Keep sun and rain off a lamp barrel on a camera head.

- Datum: the barrel's middle; x forward along its axis, y outboard.
- Barrel: 90 mm across. Its front ring is 94 across and ends at x = 100; its rear cap ends at x = −95.
- Two M3 standoffs on top, at x = ±80, end 65 mm above the axis.
- The lamp's window is 64 mm across, in the front face. Its beam spreads 30 degrees each way and must stay free.
- Inboard, the head's flat side stands at y = −51 and shades that flank. Barrel and cover tilt together past it.
- Air should move between cover and barrel.
- Wind and hand knocks only; as light as practical.
- 100 a year.

Almost no load and a plain curve: 1 mm 5052 sheet, laser-cut, rolled and painted white to throw back the heat.

The arc has an inside radius of 55 mm, about a line 10 mm above the barrel's axis. That leaves 20 mm of air on top, where the standoffs are, and 10 at the side.

It can't be a full half circle. Carried down on the inboard side, it would reach y = −56 and foul the head. So it stops 55 degrees past the top, at y = −46, with 5 mm to spare. Outboard it runs on as a flat skirt, 45 mm deep, against low sun.

It covers the barrel from the rear cap to 25 mm ahead of the window. The side then stands 23 mm outside the window's edge and cuts only light beyond about 42 degrees. The skirt tapers away toward the front. The long free edges are broken by 0.25 mm so that the paint holds.

CAD program (CadQuery, mm):

```python
"""Left shield."""

import cadquery as cq

SIDES = (1, -1)  # front, rear
CLEAR = {3: 3.4, 4: 4.5, 5: 5.5, 6: 6.6, 8: 9, 10: 11}  # ISO 273 clearance holes
EDGE_BREAK = 0.25  # brushed off both corners of a panel's free edges before it is coated
SILL_FLANGE = 28
BARREL_SCREW_X = 80
SHIELD_R, SHIELD_RISE, SHIELD_X, SHIELD_WRAP, SHIELD_SKIRT, SHIELD_T = 55, 10, (-95, 125), 55, 45, 1


def cut_left_shield():
    """About the barrel's middle."""
    rear, front = SHIELD_X
    shield = (
        cq.Workplane("XY", origin=(rear, SHIELD_R, SHIELD_RISE))
        .rect(front - rear, SHIELD_T, centered=False)
        .revolve(90 + SHIELD_WRAP, (0, -SHIELD_R, 0), (1, -SHIELD_R, 0))
    )
    skirt = [(rear, SHIELD_RISE), (rear, SHIELD_RISE - SHIELD_SKIRT), (20, SHIELD_RISE - SHIELD_SKIRT), (front, SHIELD_RISE - 2 * EDGE_BREAK), (front, SHIELD_RISE)]
    shield = shield.union(
        cq.Workplane("XZ", origin=(0, SHIELD_R, 0)).polyline(skirt).close().extrude(-SHIELD_T)
    )
    holes = (
        cq.Workplane("XY", origin=(0, 0, SHIELD_RISE + SHIELD_R))
        .pushPoints([(s * BARREL_SCREW_X, 0) for s in SIDES])
        .circle(CLEAR[3] / 2)
        .extrude(12, both=True)
    )
    return shield.cut(holes)


panel = cut_left_shield()

# the long edges, but for the two lines where the skirt runs into the bend
result = (
    panel.edges()
    .filter(lambda edge: edge.Length() > SILL_FLANGE and abs(edge.Center().z - SHIELD_RISE) > 1)
    .chamfer(EDGE_BREAK)
)
```
